Needed: the top member of a pallet truck's fork frame, 200 a year. It ties upright plates together and closes the space over the lift linkage. The datum is the heel plate's rear face, middle and top edge.

- Heel plate: 8 thick, 565 wide at the top.
- Upright plates standing forward from it, all level with its top: two 15 thick at ±275, four 12 thick at ±154 and ±246, two 12 thick at ±20.
- The two at ±20 each push back with 3.8 kN when the cylinder lifts.
- A 2 mm guard sheet is screwed on top with M5 × 10 screws, 22 forward, at ±70 and ±200.
- Fixed guard walls stand at ±288.5; no gap to them may exceed 6. Slots let each wall be set 3 either way.
- With the forks up, a fixed roof is 18 above the datum.
- Hands can touch it. Indoors.

A flat bar-shaped plate does both jobs. It is 565 long, flush with the outer uprights, so the gap to each guard wall is 6 mm as drawn. That is the limit, so the walls are set in their slots to take up what cutting and welding add.

The two middle plates bend it in its own plane. Taken alone between the outer uprights, it sees 3.8 kN × 255 mm = 970 N·m. At 55 deep and 10 thick it has 5,040 mm³, so the stress is about 190 MPa, well within S355; the heel plate helps as well. The 55 mm covers the heel plate and 47 mm of the uprights.

Ten millimetres also gives the guard's screws 8 mm of thread, with no nuts to reach from below, and leaves 8 under the roof.

It is laser-cut, and its four M5 holes are tapped. The outline is broken by 0.3 mm on both sides because hands reach it.

The part in FreeCAD (millimetres):

```python
"""Heel cap. x is forward and z is up; the heel plate's rear face lies at x = -80, its middle at y = 0 and its top edge at z = 0."""

import FreeCAD as App
import Part
from FreeCAD import Vector

EDGE_BREAK = 0.3  # on the cut edges of the large sheets that a hand meets
FORK_Y = 200
FORK_W = 150
HEEL_X = -80
HEEL_CAP = (55, 10)
KNEE_T = 15
HEEL_HALF = FORK_Y + (FORK_W + KNEE_T) / 2
SHIELD_SCREWS = [(-58, y) for y in (-200, -70, 70, 200)]


def holes(d, points, t):
    return [Part.makeCylinder(d / 2, t + 2, Vector(x, y, -1)) for x, y in points]


def break_edges(sheet, t, size):
    """Chamfers the outline on both sides of a sheet t thick."""
    outline = [e for e in sheet.Edges if abs(e.CenterOfMass.z - t / 2) > t / 4]
    return sheet.makeChamfer(size, outline)


cap = Part.makeBox(HEEL_CAP[0], 2 * HEEL_HALF, HEEL_CAP[1], Vector(HEEL_X, -HEEL_HALF, 0))
corners = [e for e in cap.Edges if abs(e.CenterOfMass.z - HEEL_CAP[1] / 2) < 0.01]
cap = cap.makeFillet(2, corners)
cap = break_edges(cap, HEEL_CAP[1], EDGE_BREAK)

# small round holes stay square for their fasteners
cap = cap.cut(holes(5, SHIELD_SCREWS, HEEL_CAP[1]))

result = cap
Part.show(result)
```
